Two of these carry the tail of a 666 g camera drone when it stands on paving, so 120,000 are needed a year. Each mounts under a flat plastic belly 1.4 mm thick, through two 2.0 mm holes 7.2 mm apart along the aircraft; the ground lies 4.6 mm below the belly's outer face, and there is 10 mm of free height inside. At rest each takes about 2 N, or 4 N if the aircraft rocks onto one side, and it must grip and not scratch. It is pushed in from outside by hand, before anything else is fitted there.

The part has to be soft on the ground and hold itself in two plain holes, so I mould it in TPU as one piece. The body is 4.6 mm deep and tapers from 13.6 x 3.6 mm at the belly to 8.6 x 3.0 mm at the ground. The wide top steadies it against the belly. Even 4 N on the lower face is only about 0.16 MPa.

Two 2 mm pegs fill the holes through the 1.4 mm wall. Above them, barbs of 2.6 mm stand 0.3 mm over the hole's edge all round. They narrow to 1.6 mm at the tip, so they find the holes, squeeze through and spring out again. No screw or glue is needed. Two pegs also stop the skid from turning. The barbs' square undersides would lock in a mould that parted at the belly, so it parts lengthwise, on the plane through both pegs' axes. Its two halves then draw off sideways with no undercut, and no face along their way is more than 1.8 mm deep.

The model, in CadQuery:

```python
"""Skid."""

import cadquery as cq

SIDES = (1, -1)  # rear, front: y runs along the aircraft
WALL = 1.4
BELLY = 4.6
SKID_PEGS = 3.6


def oblong(width, length, r):
    return cq.Sketch().rect(width, length).vertices().fillet(r)


skid = (
    cq.Workplane("XY")
    .placeSketch(
        oblong(3.6, 13.6, 0.6),
        oblong(3.0, 8.6, 0.6).moved(cq.Location(cq.Vector(0, 0, -BELLY))),
    )
    .loft(ruled=True)
)

peg = (
    cq.Workplane("XZ")
    .polyline([
        (0, 0),
        (1, 0),
        (1, WALL),
        (1.3, WALL),  # barbs
        (1.3 - 1.4 * 0.35, WALL + 1.4),
        (0, WALL + 1.4),
    ])
    .close()
    .revolve(360, (0, 0, 0), (0, 1, 0))
)
for t in SIDES:
    skid = skid.union(peg.translate((0, t * SKID_PEGS, 0)))

result = skid
```
